A toy controller needs a clear window that shows a colour lamp and surrounds its push button. 40,000 a year, for use by children.

Sizes are from the middle of the controller's underside, front toward -y. The white housing has a 1.2 mm wall with its top at z 28.8, rolling down at 9.6 mm radius to the front at y -31.9. Its opening is 10.4 wide with 1.6 corners, and runs from y -10.5 forward and down to a sill at z 20.8. Its rear edge slants through the wall, back to y -9.9 at the underside, so that a window can swing in. On the flat top, a border 2.8 wide round the opening is sunk 0.15. The window must lie flush, be fitted from inside, and neither fall out nor be pushed in.

The circuit board's top is at z 20.8. The lamp sits on it at (0, -22.4) and is at most 1.5 high. The button is 6.4 square at (0, -15.6). Its flange, 8.0 square, moves under the window, with its top at z 27.15 when released.

The window has to pass light and take a child's thumb, so it is injection moulded in clear polycarbonate. Its skin continues the housing's 1.2 mm wall and curve, with 0.1 mm play all round. It lies flush with the housing's top at z 28.8, and so stands 0.15 mm above the sunk border.

Inside, a ledge 1 mm thick runs along both sides and the rear edge. It reaches under the housing by 1 mm at the sides and by 0.4 mm behind the slanted rear edge, so the window cannot come out. Inward, the ledge leaves 8.6 mm clear, enough for the button's 8.0 mm flange to move. A small leg at the rear stops 0.1 mm above the board, so a push at the rear goes into the board and does not spring the ledge free.

A tapered rod, 2.4 mm thick at the skin, comes down to z 23.5, 1.2 mm above the lamp, and brings its light to the surface. A lamp 1.5 mm high ends at z 22.3, so a rod down to z 22.4 would touch it as soon as the leg meets the board, and a harder push would go into the lamp. Taken as a beam on its front foot and its leg, 20 mm apart, the window sags by about 0.7 mm under 50 N above the rod. With the 0.1 mm under the leg, that leaves 0.4 mm between rod and lamp. The short rod does not keep the window off the button: its flange lies only 0.45 mm below the skin, so from about 25 N above the rod the window presses the button too. The button's hole is 6.8 mm square, which gives 0.2 mm a side.

The model, in CadQuery:

```python
"""Window of the hub, which is the controller. Its ledge lies under the white housing, and its leg ends just above the board."""

import math
import cadquery as cq

BRICK_H = 9.6
PLAY = 0.1  # gap round the window, and under its foot and leg
DRAFT = 0.5  # degrees, on the leg; doubled on the rod
HUB_W, HUB_L, HUB_H = 31.8, 63.8, 3 * BRICK_H
SEAM = 2 * BRICK_H
WALL = 1.2
WINDOW_W, WINDOW_Y, WINDOW_SILL, WINDOW_LEDGE = 10.4, -10.5, 20.8, 0.9
BUTTON_W, BUTTON_Y = 6.4, -15.6
LAMP_Y, GUIDE_D, GUIDE_Z = -22.4, 2.4, 23.5  # the colour lamp, and the light guide that reaches down toward it, and stays clear when a push bends the window


def hub_dome(inset):
    """The white top's curve from front to back, or what lies a depth inside it."""
    r, front, top = BRICK_H - inset, BRICK_H - HUB_L / 2, HUB_H - inset
    mid = r * math.sqrt(0.5)
    return (
        cq.Workplane("YZ")
        .moveTo(0, SEAM)
        .lineTo(front - r, SEAM)
        .threePointArc((front - mid, SEAM + mid), (front, top))
        .lineTo(0, top)
        .close()
        .extrude(HUB_W / 2, both=True)
    )


def window_plan(inset, z0):
    """The window's outline, from z0 to the hub's top."""
    return (
        cq.Workplane("XY", origin=(0, WINDOW_Y - inset - HUB_L / 2, z0))
        .rect(WINDOW_W - 2 * inset, HUB_L)
        .extrude(HUB_H - z0)
        .edges("|Z")
        .fillet(1.6 - inset)
    )


foot = WINDOW_SILL + PLAY
leg_top = HUB_H - WALL - 1
leg = (
    cq.Workplane("XY", origin=(0, WINDOW_Y, leg_top))
    .workplane(invert=True)
    .rect(3, 1.2)
    .extrude(leg_top - foot, taper=DRAFT)
)
flange = (
    hub_dome(WALL)
    .cut(hub_dome(WALL + 1))
    .intersect(window_plan(-1, foot))
    .cut(window_plan(WINDOW_LEDGE, SEAM))
    .union(leg)
)

guide_top = HUB_H - WALL / 2
guide = (
    cq.Workplane("XY", origin=(0, LAMP_Y, guide_top))
    .workplane(invert=True)
    .circle(GUIDE_D / 2)
    .extrude(guide_top - GUIDE_Z, taper=2 * DRAFT)
)
button_hole = (
    cq.Workplane("XY", origin=(0, BUTTON_Y, SEAM))
    .rect(BUTTON_W + 0.4, BUTTON_W + 0.4)
    .extrude(HUB_H - SEAM)
    .edges("|Z")
    .fillet(0.7)
)
window = (
    hub_dome(0)
    .cut(hub_dome(WALL))
    .intersect(window_plan(PLAY, foot))
    .union(flange)
    .union(guide)
    .cut(button_hole)
)

result = window
```
